We need the piece that carries the filler-wire spool on the turning shoulder of a welding robot; one per robot, 200 a year.

Datum: the centre of a machined pad, about 33 x 81 mm. x runs in the pad's plane toward the spool's axis, 18 degrees off vertical; y runs across, z outward.

- Pad: two M10 threads, 18 deep, at x = 0, y = ±24.
- Spool spindle: axis along z at x = 210.6, y = 0. Its 90 mm flange has four M8 threads on a 68 mm circle, at 45 degrees to x. A 2 mm plastic cover lies under the flange, with spacer rings round the screws; the cover's back must seat at z = 64.
- Room: from x = 100 on, a swinging arm and its leads take everything up to z = 49. The cover, 179 mm in radius, takes everything beyond z = 64.

Load: 7 kg, centred at z = 127. The shoulder swings at 175 deg/s with hard starts, so allow 2 g in any direction, 137 N. It works indoors, among spatter and dust.

Two parallel faces, 64 mm apart in z, have to be joined past a swinging arm. One strip with a joggle does this without a weld: it is laser-cut from 6 mm S235, bent twice on the brake and painted.

The bends are 45 degrees with an 8 mm inside radius. The first starts beyond the pad's edge; the second ends at x = 95, before the arm's room begins. From there the back face lies at z = 58, so 8 mm screw heads behind it end at z = 50, clear of the leads.

The strip is 90 mm wide, as wide as the spindle's flange, and runs 48 mm past its axis to back it fully. Holes are 11 mm for the M10 screws and 9 mm for the M8.

The weakest section runs through the two pad holes. In the worst direction, 137 N x 0.246 m = 33.7 N m on (90 - 22) x 6² / 6 = 408 mm³ gives 83 MPa. In 4 mm plate it would be 186 MPa, too near the yield of 235 for a load that reverses with every swing.

CAD program (build123d, mm):

```python
"""Spool bracket. x from the turret's pad to the spindle, z out from the pad."""

import math
from build123d import *

CLEAR = {3: 3.4, 4: 4.5, 5: 5.5, 6: 6.6, 8: 9, 10: 11, 12: 13.5, 14: 15.5, 16: 18}


def ring(pcd, count, start=0, centre=(0, 0)):
    turns = [math.radians(start + 360 * k / count) for k in range(count)]
    return [(centre[0] + pcd / 2 * math.cos(t), centre[1] + pcd / 2 * math.sin(t)) for t in turns]


SPOOL_PAD, SPOOL_PAD_Y, SPOOL_Y, SPOOL_BRACKET_T, SPOOL_BRACKET_W = (-20, 262), 142, 206, 6, 90  # bracket
SPOOL_AT = (-86, 462)
SPOOL_REACH = math.dist(SPOOL_AT, SPOOL_PAD)
SPOOL_PAD_SCREWS = [(0, -24), (0, 24)]
SPINDLE_PCD = 68
SPINDLE_SCREWS = ring(SPINDLE_PCD, 4, 45)


def toward(way):
    return Vector(*(int(way[0] + "1") * (way[1] == k) for k in "XYZ"))


def point(way, level, a, b):
    return Vector({"X": (level, a, b), "Y": (a, level, b), "Z": (a, b, level)}[way[-1]])


def spots(way, level, points):
    """Places on the face at that level which looks along way; points are the piece's other two coordinates."""
    return [Plane(point(way, level, *p), z_dir=toward(way)).location for p in points]


def polygon(*points):
    return Face(Wire.make_polygon([Vector(*p) for p in points]))


def spun(points, radii=()):
    """A solid of revolution about z through points (r, z); radii: (index, radius) rounds a corner."""
    face = polygon(*points)
    for k, r in radii:
        face = face.fillet_2d(r, [face.vertices().sort_by_distance((*points[k], 0))[0]])
    return Solid.revolve(Plane.XZ * face, 360, Axis.Z)


def sunk(way, level, points, profile):
    """Takes a round tool's shape, (r, height above the face), out of the piece at each point."""
    with Locations(*spots(way, level, points)):
        add(spun([(0, profile[0][1]), *profile] + [(0, profile[-1][1])] * bool(profile[-1][0])), mode=Mode.SUBTRACT)


def moved(points, by):
    return [(a + by[0], b + by[1]) for a, b in points]


BRACKET_BEND = dict(at=32, angle=45, radius=8, tail=20, head=48)

t, b = SPOOL_BRACKET_T, BRACKET_BEND
rise = SPOOL_Y - SPOOL_PAD_Y - t
with BuildPart() as bracket:
    with BuildLine(Plane.XZ) as middle:
        FilletPolyline((-b["tail"], t / 2), (b["at"], t / 2), (b["at"] + rise / math.tan(math.radians(b["angle"])), rise + t / 2), (SPOOL_REACH + b["head"], rise + t / 2), radius=b["radius"] + t / 2)
    with BuildSketch(Plane.YZ.offset(-b["tail"])):
        with Locations((0, t / 2)):
            Rectangle(SPOOL_BRACKET_W, t)
    sweep(path=middle.line)
    sunk("+Z", t, SPOOL_PAD_SCREWS, [(CLEAR[10] / 2, 0), (CLEAR[10] / 2, -t)])
    sunk("+Z", rise + t, moved(SPINDLE_SCREWS, (SPOOL_REACH, 0)), [(CLEAR[8] / 2, 0), (CLEAR[8] / 2, -t)])

result = bracket.part
```
